A flexible solar panel lies over a boat's hatch lid and is held to it by patches of reclosable tape. Between the patches the thin laminate is unsupported, and a hand or a wave can press it down. Something must catch it there.

Datum: the middle of the lid.
- Gap between the lid's top and the panel's underside: 2.4 mm.
- Eight tape patches, 25 × 50 mm with the long side along y, at x = ±60 and y = ±110 and ±330. They must engage fully.
- Screw heads 7.6 mm across stand in the gap at x = ±111, and at y = ±386.
- It must stay with the lid when the panel is peeled off for service.
- Salt water gets in; up to 70 °C.
- 60 a year.

The laminate needs a soft bed that never holds the tape apart. I take closed-cell sponge 2 mm thick, 0.4 mm less than the gap. The tape closes fully, and the panel meets the sponge only when something presses on it. Closed cells do not soak up the water that gets in.

The outline is 180 × 730 mm with 30 mm corners. That leaves 17 mm to the screw heads on every side, so a driver reaches them with the pad in place.

Eight windows of 29 × 54 mm clear each patch by 2 mm all round, enough for tape laid by hand.

The sponge is bought with adhesive on one face and stuck to the lid, so it stays there when the panel is lifted. A flat outline with windows is simply cut from the sheet.

CAD program (FreeCAD, mm):

```python
"""Hatch pad. The middle of the lid is at x = 0, y = 120, and its top at z = 0."""

import FreeCAD as App
import Part
from FreeCAD import Vector

HATCH_W = 180
HATCH_L = 730
HATCH_R = 30
HATCH_Y = 120
HATCH_PAD = 2
TAPE, TAPE_AT = (25, 50), [(x, HATCH_Y + 220 * (k - 1.5)) for x in (-60, 60) for k in range(4)]


def rounded_plate(width, length, radius, at=(0, 0)):
    """A rounded rectangle, as thick as the pad."""
    x, y = at
    plate = Part.makeBox(width, length, HATCH_PAD, Vector(x - width / 2, y - length / 2, 0))
    corners = [e for e in plate.Edges if e.BoundBox.ZLength > HATCH_PAD / 2]
    return plate.makeFillet(radius, corners)


pad = rounded_plate(HATCH_W, HATCH_L, HATCH_R, at=(0, HATCH_Y))
pad = pad.cut([rounded_plate(TAPE[0] + 4, TAPE[1] + 4, 3, at=place) for place in TAPE_AT])

result = pad
Part.show(result)
```
